- Covers a servo motor's encoder and carries its signal connector.
- Datum: axis and the base plate; lengths away from the motor, angles from +X, anticlockwise as seen from the motor.
- Base: a centring ring 60.8 across, O-ring 61 x 1.5. M3 screws come through it at radius 39.7, 129 degrees + 90s. The base's own M4 screws, at radius 41.5, 0 degrees + 90s, must stay reachable.
- Inside: boards and holder, 56.4 across, up to 28 high.
- Connector: 15-way D-sub facing 180 degrees, fixings 33.3 apart, standard 28.8 x 11.4 cut-out. The cable's plug needs a recess of 43 x 17.5, about 13.5 deep; its hood seals on a flat round that and has M3 screws 55 apart.
- The cable's hood should start as near the axis as it can.
- Room: 70 long.
- Coolant splash, knocks; about 70 C inside. 20,000 a year.

The recess, cut-out and sealing flat face sideways, while everything else draws along the axis. So this is a moulding with one slide, in PBT-GF30, which stands coolant and heat.

The drum is 65.5 across with a 2.2 wall. For 35 mm it is full round, over the boards. Beyond that it is cut back to its middle, so the connector's flat lies 1 mm from the axis and the hood starts there, not outside the drum. The recess goes 13.6 in from the flat. The whole is 63 long.

The foot is 70 square with cut corners: its flats stop short of the M4 heads, and its corners carry four bosses with M3 inserts. Eight ribs brace it against knocks. A step inside the foot squeezes the O-ring to 1.15.

Two larger brass inserts, 55 apart, take the hood's screws. The blocks behind them are cored from the end, to limit sink marks on the sealing flat.

The model, in CadQuery:

```python
"""Encoder cap. z = 0 on the base plate, and the cap reaches toward -Z, away from the motor."""

import math
import cadquery as cq

DRAFT_PLASTIC = 0.5
DRAFT_CORE = 1
RING_SQUEEZED = 1.15
CAP_D, CAP_WALL, CAP_DRUM, CAP_LEN, CAP_EDGE, CAP_BLEND, CAP_FLAT = 65.5, 2.2, 35, 63, 1, 0.6, -1
FOOT, FOOT_DIAGONAL, FOOT_T, FOOT_CORNER = 70, 88, 4, 1
CAP_BOSS_D = 8
CAP_BOSS_H = 9.5
CAP_BOSS_AT = (39.7, 129)
RIB_T, RIB_H, RIB_TOE, RIB_SPREAD = 2, 15, 6, 17.5
POCKET_AT, POCKET_W, POCKET_LEN, POCKET_FLOOR, POCKET_WALL = 51, 17.5, 43, 12.7, 1.8
COVER_INSERT_D, COVER_INSERT_LEN, COVER_INSERT_PITCH = 5.5, 5, 55
COVER_INSERT_HOLE, COVER_INSERT_RIM = 5.1, 0.6  # the hole is 0.4 under the knurl, and a recess for the plain rim leads the insert in
INSERT_D, INSERT_LEN, INSERT_ROOM, INSERT_WALL = 4, 4, 1, 1.6
CAP_RING_SEAT_D = 65.2
DSUB_CUTOUT, JACK_POST_WAY, JACK_NUT, CORING_D, CORING_DEPTH = (28.8, 11.4), 3.2, (5.5, 2.4), 4, 7.5  # the standard cut-out for shell A
DSUB_FIXING = 33.3


def tan(degrees):
    return math.tan(math.radians(degrees))


def polar(radius, degrees):
    return radius * math.cos(math.radians(degrees)), radius * math.sin(math.radians(degrees))


def turned(point, degrees):
    c, s = polar(1, degrees)
    return point[0] * c - point[1] * s, point[0] * s + point[1] * c


def ring_of(radius, count, start=0):
    return [polar(radius, start + 360 * k / count) for k in range(count)]


def level(z):
    return cq.Workplane("XY", origin=(0, 0, z))


CAP_BOSSES = ring_of(CAP_BOSS_AT[0], 4, CAP_BOSS_AT[1])


def side_plane(x, z):
    """A connector's plane: its own z points out of the motor's -X side, its own y to the rear."""
    return cq.Workplane(cq.Plane(origin=(x, 0, z), xDir=(0, 1, 0), normal=(-1, 0, 0)))


def octagon_corners(flats, diagonal):
    a = flats / 2
    b = diagonal / math.sqrt(2) - a
    return [turned(p, 90 * k) for k in range(4) for p in ((a, b), (b, a))]


def octagon(flats, diagonal, corner):
    corners = octagon_corners(flats, diagonal)
    return cq.Sketch().polygon([*corners, corners[0]]).vertices().fillet(corner)


def pin(d, length, draft):
    """A drafted boss or core pin: d across at z = 0, widening over length (up if positive)."""
    wide = d / 2 + abs(length) * tan(draft)
    return (
        cq.Workplane("XZ")
        .polyline([(0, 0), (d / 2, 0), (wide, length), (0, length)])
        .close()
        .revolve(360, (0, 0, 0), (0, 1, 0))
    )


def cap_flat(z):
    """X of the flat on which the cable's hood seals; it leans by the draft."""
    return CAP_FLAT - (z + CAP_DRUM) * tan(DRAFT_PLASTIC)


def stepped_drum(wall):
    """The drum, cut back to its middle behind CAP_DRUM; with a wall, the room in it."""
    step, end = wall - CAP_DRUM, -CAP_LEN - 1
    behind = (
        cq.Workplane("XZ")
        .polyline([(-CAP_D, end), (cap_flat(end) + wall, end), (cap_flat(step) + wall, step), (-CAP_D, step)])
        .close()
        .extrude(CAP_D, both=True)
    )
    return (
        pin(CAP_D - 2 * wall, wall - CAP_LEN, -(DRAFT_CORE if wall else DRAFT_PLASTIC))
        .cut(behind)
        .edges("%CIRCLE")
        .filter(lambda edge: -CAP_LEN - 1 < edge.Center().z < -1)
        .fillet(CAP_EDGE)
    )


def cap_room():
    """What the core forms."""
    end = CAP_WALL - CAP_LEN
    # the pocket's walls, and the blocks that carry the inserts, stand on the end wall
    right, half, bevel = POCKET_FLOOR + POCKET_WALL, POCKET_LEN / 2 + POCKET_WALL, 0.7 * POCKET_WALL
    walls = (
        level(end)
        .polyline([
            (right - POCKET_W, -half),
            (right - bevel, -half),
            (right, bevel - half),
            (right, half - bevel),
            (right - bevel, half),
            (right - POCKET_W, half),
        ])
        .close()
        .extrude(POCKET_W / 2 + POCKET_WALL - POCKET_AT - end, taper=DRAFT_PLASTIC)
    )
    blocks = (
        level(end)
        .moveTo(CAP_FLAT + COVER_INSERT_LEN + INSERT_ROOM + INSERT_WALL - POCKET_W / 2, 0)
        .rect(POCKET_W, CAP_D)
        .extrude(COVER_INSERT_D / 2 + INSERT_WALL - POCKET_AT - end, taper=DRAFT_PLASTIC)
    )
    room = stepped_drum(CAP_WALL).cut(walls).cut(blocks)
    # behind each jack post, one rib keeps its nut from turning, and the nut stands on another
    for across, top in (((DSUB_FIXING + JACK_NUT[0] + INSERT_WALL) / 2, JACK_NUT[0] / 2), (DSUB_FIXING / 2, -JACK_NUT[0] / math.sqrt(3) - 0.1)):
        room = room.cut(
            level(end)
            .pushPoints([(POCKET_FLOOR, way * across) for way in (1, -1)])
            .rect(POCKET_WALL + JACK_NUT[1], INSERT_WALL, centered=(False, True))
            .extrude(top - POCKET_AT - end, taper=DRAFT_PLASTIC)
        )
    ring_seat = cq.Workplane("XY").circle(CAP_RING_SEAT_D / 2).extrude(-RING_SQUEEZED)
    inserts = cq.Workplane("XY").pushPoints(CAP_BOSSES).circle(INSERT_D / 2).extrude(-INSERT_LEN - 3 * INSERT_ROOM)
    return room.union(ring_seat).union(inserts)


COVER_INSERT_SPOTS = [(way * COVER_INSERT_PITCH / 2, 0) for way in (1, -1)]
JACK_POST_SPOTS = [(way * DSUB_FIXING / 2, 0) for way in (1, -1)]


def cap_pocket():
    """What the slide forms: the D-sub's pocket, cut-out and fixing holes, and two holes for inserts. The cable's hood seals on the flat round the pocket."""
    flat = side_plane(CAP_FLAT, -POCKET_AT)
    floor = side_plane(POCKET_FLOOR, -POCKET_AT)
    through = -POCKET_WALL - 0.5
    rim = cap_flat(-POCKET_AT) - CAP_FLAT + COVER_INSERT_RIM
    return (
        flat.rect(POCKET_LEN, POCKET_W)
        .extrude(CAP_FLAT - POCKET_FLOOR, taper=DRAFT_CORE, combine=False)
        .union(floor.placeSketch(d_shape(*DSUB_CUTOUT, 2.5)).extrude(through, taper=DRAFT_CORE, combine=False))
        .union(
            side_plane(POCKET_FLOOR, -POCKET_AT)
            .pushPoints(JACK_POST_SPOTS)
            .circle(JACK_POST_WAY / 2)
            .extrude(through, taper=DRAFT_CORE)
        )
        .union(
            side_plane(CAP_FLAT, -POCKET_AT)
            .pushPoints(COVER_INSERT_SPOTS)
            .circle(COVER_INSERT_HOLE / 2)
            .extrude(-COVER_INSERT_LEN - INSERT_ROOM)
        )
        .union(
            side_plane(CAP_FLAT, -POCKET_AT)
            .pushPoints(COVER_INSERT_SPOTS)
            .circle(COVER_INSERT_D / 2)
            .extrude(-rim)
        )
    )


def d_shape(length, width, corner):
    return cq.Sketch().trapezoid(length + 1, width, 80, angle=180).vertices().fillet(corner)


foot = (
    cq.Workplane("XY")
    .placeSketch(octagon(FOOT, FOOT_DIAGONAL, FOOT_CORNER))
    .extrude(-RIB_H - 1, taper=DRAFT_CORE)
    .union(cq.Workplane("XY").circle(CAP_D / 2 + CAP_BLEND).extrude(-CAP_LEN - 1))
)

root, toe = CAP_D / 2 - 1, FOOT / 2 / math.cos(math.radians(45 - RIB_SPREAD)) + 1
rib = (
    level(-FOOT_T)
    .moveTo((root + toe) / 2, 0)
    .rect(toe - root, RIB_T)
    .extrude(FOOT_T - RIB_H - 1, taper=DRAFT_CORE)
    .intersect(
        cq.Workplane("XZ")
        .polyline([(root - 1, -RIB_H - 2.2), (toe, 1 - RIB_TOE), (toe, 0), (root - 1, 0)])
        .close()
        .extrude(RIB_T, both=True)
    )
)

cap = (
    level(-FOOT_T)
    .box(2 * FOOT, 2 * FOOT, FOOT_T, centered=(True, True, False))
    .union(stepped_drum(0))
    .edges("%CIRCLE")
    .filter(lambda edge: abs(edge.Center().z + FOOT_T) < 0.001)
    .fillet(CAP_BLEND)
)
for spread in (RIB_SPREAD, -RIB_SPREAD):
    for k in range(4):
        cap = cap.union(rib.rotate((0, 0, 0), (0, 0, 1), 45 + spread + 90 * k))
cap = cap.intersect(foot)
for x, y in CAP_BOSSES:  # screw bosses, each tied to the drum
    cap = cap.union(pin(CAP_BOSS_D - 0.2, CAP_BOSS_H - FOOT_T, DRAFT_CORE).translate((x, y, -CAP_BOSS_H)))
cap = cap.union(
    level(-FOOT_T)
    .polarArray(CAP_D / 2 - 1, CAP_BOSS_AT[1], 360, 4)
    .rect(CAP_BOSS_AT[0] - CAP_D / 2 + 1, RIB_T, centered=(False, True))
    .extrude(FOOT_T - CAP_BOSS_H, taper=DRAFT_CORE)
)
cap = cap.cut(cap_room()).cut(cap_pocket())
for way in (1, -1):  # the blocks behind the cover inserts are cored from the end
    cap = cap.cut(
        pin(CORING_D, -CORING_DEPTH, DRAFT_CORE).translate(
            (CAP_FLAT + CAP_WALL + CORING_D / 2, way * (POCKET_LEN / 2 + POCKET_WALL + CORING_D / 2), CORING_DEPTH - CAP_LEN)
        )
    )

result = cap
```
